A small arm turns the circling of a crank pin into the rocking of a brush shaft, in a pool robot's wet gear space. The crank's centre is 19 mm above the shaft's, and its 5 mm acetal pin circles at a radius of 7 mm, 550 times a minute. Along the shaft, measured from the machine's middle plane, a bush's flange ends at 150.5 mm. The crank's disc, 20 mm across, ends at 174 mm, and its pin at 178 mm. The 8 mm shaft ends at 174.5 mm, with a flat (7 mm across) over its last 16 mm and an M4 thread in its end. If the brush jams, the crank can give 0.4 N m. One goes into each of 20,000 machines a year.

With a radius of 7 mm and centres 19 mm apart, a slotted arm swings by arcsin(7/19), or 22° each way. The pin comes as near as 12 mm to the shaft and as far as 26 mm. The slot lets it run 0.5 mm further at both ends and is 5.15 mm wide.

The pin slides all the time, wet and without grease, so the arm is acetal. But the pin is acetal too, and plain acetal wears fast on itself, so the arm's grade has about 20% PTFE. It yields at about 50 MPa, where plain acetal does at about 65. A jam puts 57 N on the pin at mid-swing (0.4/0.007). Each leg beside the slot is 4.4 by 3 mm and takes half, which bends it to about 22 MPa. Toward the ends of the swing the same torque presses harder on the slot, so a jam there is to be tested.

The arm lies 0.5 mm outside the crank's disc, so it also keeps the crank in its bearing. A hub of 14 mm reaches back to 151 mm, just short of the bush, and passes the disc with 2 mm to spare. Its D-shaped bore has to take the torque, which in a jam at mid-swing is up to 1.5 N m (57 N at 26 mm). With a close fit over its last 4.5 mm only, the flat's edge would press there with about 140 MPa, and the bore would be crushed and work loose. So it fits closely, without draft, along the flat's whole 15.5 mm but for a lead-in of 0.3 mm, and on its round side too, which backs the shaft against the flat. This brings the pressure down to about 42 MPa, under the grade's 50. Toward the ends of the swing the torque on the bore rises too, so the test of a jam there is also a test of the bore. An M4 screw through the arm holds it on.

The part in CadQuery (millimetres):

```python
"""Rocker, of acetal with about 20% PTFE. z runs outward along the brush shaft, x toward the crank pin."""

import math
import cadquery as cq

SEAM = 0.5  # the bore's flat begins this far past the shaft's
DRAFT = 1
PLAY = 0.3  # running clearance of moulded pieces
CLEAR = {2.9: 3.2, 3: 3.4, 3.5: 3.9, 4: 4.5, 4.2: 4.6, 5: 5.5}
MOTOR_Z = 86
BRUSH_MODULE = 1.25
BRUSH_GEAR_TEETH = 60
CRANK_TEETH = 12
CRANK_Z = MOTOR_Z - BRUSH_MODULE * (BRUSH_GEAR_TEETH + CRANK_TEETH) / 2
CRANK_R = 7
CRANK_PIN_D = 5
BRUSH_Z = 22
BRUSH_THREAD = 4
ROCKER_Y = (151, 174.5, 177.5)  # hub's inner end, and the faces of the arm
BRUSH_FLAT_L = 16
SHAFT_D = 8
SHAFT_FLAT = 7


def tan(degrees):
    return math.tan(math.radians(degrees))


def turned(*profile):
    """A profile of (radius, z) revolved about z."""
    return cq.Workplane("XZ").polyline(profile).close().revolve(360, (0, 0), (0, 1))


def shaft_bore(start, end, flat):
    """The bore for a shaft; flat: where its flat on +x begins. From there on it grips, and has no draft."""
    r = SHAFT_D / 2
    face, mouth = SHAFT_FLAT - r, r + 0.1 + (flat - start) * tan(DRAFT)
    bore = turned((0, start), (mouth + 0.4, start), (mouth, start + 0.4), (r + 0.1, flat - 0.3), (r, flat), (r, end), (0, end))
    beyond_flat = (
        cq.Workplane("XZ")
        .polyline([(face + 0.1, flat), (SHAFT_D, flat), (SHAFT_D, end), (face, end), (face, flat + 0.3)])  # with a short lead-in
        .close()
        .extrude(SHAFT_D, both=True)
    )
    return bore.cut(beyond_flat)


hub, low, top = ROCKER_Y
reach = CRANK_Z - BRUSH_Z
hub_r = SHAFT_D / 2 + 3

arm = (
    cq.Workplane("XY", origin=(0, 0, low))
    .center((reach + CRANK_R) / 2, 0)
    .slot2D(reach + CRANK_R + 2 * hub_r, 2 * hub_r)
    .extrude(top - low)
)
crank_slot = (
    cq.Workplane("XY", origin=(reach, 0, low))
    .slot2D(2 * CRANK_R + 1 + CRANK_PIN_D + PLAY / 2, CRANK_PIN_D + PLAY / 2)
    .extrude(top - low)
)

rocker = (
    arm.cut(crank_slot)
    .union(turned((0, hub), (hub_r - (low - hub) * tan(DRAFT), hub), (hub_r, low), (0, low)))
    .cut(shaft_bore(hub, low, low - BRUSH_FLAT_L + SEAM))
    .faces(">Z")
    .workplane(origin=(0, 0, top))
    .hole(CLEAR[BRUSH_THREAD])
)

result = rocker
```
